Design the screw that sets the height of one corner of a needle carrier. The carrier is a plate 16 mm thick with an M16 × 1 thread right through it. With its underside as datum, the top of a fixed post lies 6 mm below, on the same axis; it is 16 mm in diameter and tapped M6, 16 mm deep. Your screw stands on it.

The corner must move at least 3 mm up and down, be set to about 0.01 mm, and then be locked to the post.

All of this is done with a dark box in place over the carrier. The only way in is a 20 mm port straight above, in a roof whose underside is at 81 mm. The box's rear wall is 20 mm from the axis.

Needle force lifts the worst corner with 62 N, against about 50 N of the carrier's weight. The surroundings are dry nitrogen. Three are used in each machine, 300 a year.

Setting and locking both have to happen through one 20 mm port, so the screw is hollow. An M6 screw passes down its 6.6 mm bore into the post and clamps it there. On top is a hexagon 13 mm across flats and 5 mm high. It measures 15 mm over its corners, which leaves 2.5 mm all round inside the port for the wall of a tube spanner. The key for the M6 screw goes down inside that tube, so the setting can be held while it is locked.

The 1 mm pitch turns 3.6° into 0.01 mm. With 26 mm below the head, the screw stands 6 mm out under the carrier and the head 4 mm above it. The corner can therefore rise 4 mm or sink 6 mm.

The lock clamps the screw, but not the carrier. With a plain thread the carrier would keep its play, about 0.1 mm with a usual 6H/6g fit, and 62 N would lift the corner through it: ten times the 0.01 mm wanted. So the thread has a nylon patch on one side, from 10 to 16 mm above the foot, which is inside the carrier at every height and wedges the flanks together on the other side. Its drag is 0.5 to 1 N m, so that the head still turns by hand.

That is enough to hold the corner. At the thread's radius of 7.7 mm, 0.5 N m is 65 N of friction, shared by patch and flanks. Pushed sideways, flanks at 30° bear 1 / sin 30° = 2 times the push, and the patch at most as much. Even at a coefficient of 0.3, the patch then pushes with at least 65 / (0.3 × 4) = 54 N, and the flanks stay shut up to 54 / tan 30°, about 94 N of lift. The patch lies in the thread's grooves, which the model leaves out.

It is turned from 303 stainless, with thread, bore and foot true to each other. The 32 mm head can be turned by hand before the box goes on, and clears the rear wall by 4 mm.

The part in FreeCAD (millimetres):

```python
"""Levelling screw. Hollow: the screw through it clamps it to its post, and so locks the setting. Both are turned from above, through a port in the dark box's roof. z = 0 is its foot on the post, 6 mm below the carrier's underside."""

import math
import FreeCAD as App
import Part
from FreeCAD import Vector


def polar(radius, angle, z=0):
    return Vector(radius * math.cos(math.radians(angle)), radius * math.sin(math.radians(angle)), z)


CLEAR = {3: 3.4, 4: 4.5, 5: 5.5, 6: 6.6, 8: 9, 10: 11}
LEVEL_D, LEVEL_L, LEVEL_HEAD = 16, 26, (32, 6)  # a nylon patch on one side of the thread, from z = 10 to 16, takes up its play; it lies in the grooves, which aren't drawn
LEVEL_PITCH, LEVEL_HEX = 1, (13, 5)  # the hexagon takes a tube spanner, and the lock screw's key goes down the tube
LEVEL_TOP = LEVEL_L + LEVEL_HEAD[1] + LEVEL_HEX[1]


def disc(d, z0, z1):
    return Part.makeCylinder(d / 2, z1 - z0, Vector(0, 0, z0))


def prism(outline, length):
    return Part.Face(Part.makePolygon([*outline, outline[0]])).extrude(Vector(0, 0, length))


def turned(profile, z=0):
    """A profile of (radius, z) points, revolved about z."""
    points = [Vector(r, 0, z + h) for r, h in profile]
    face = Part.Face(Part.makePolygon([*points, points[0]]))
    return face.revolve(Vector(0, 0, 0), Vector(0, 0, 1), 360)


def hexagon(flats, z0, z1):
    return prism([polar(flats / math.sqrt(3), 60 * k, z0) for k in range(6)], z1 - z0)


def stud(d, length, pitch):
    """The profile of a turned thread below a shoulder at z = 0, with its chamfer and relief."""
    r, root = d / 2, round(d / 2 - 0.75 * pitch, 1)
    return [(0, -length), (root, -length), (r, r - root - length), (r, -2 * pitch), (root, -2 * pitch), (root, 0)]


head, top = LEVEL_HEAD[0] / 2, LEVEL_HEAD[1]
screw = turned([*stud(LEVEL_D, LEVEL_L, LEVEL_PITCH), (head, 0), (head, top - 1), (head - 1, top), (0, top)], LEVEL_L)
screw = screw.fuse(hexagon(LEVEL_HEX[0], LEVEL_L + top, LEVEL_TOP))
screw = screw.cut(disc(CLEAR[6], 0, LEVEL_TOP))

result = screw.removeSplitter()
Part.show(result)
```
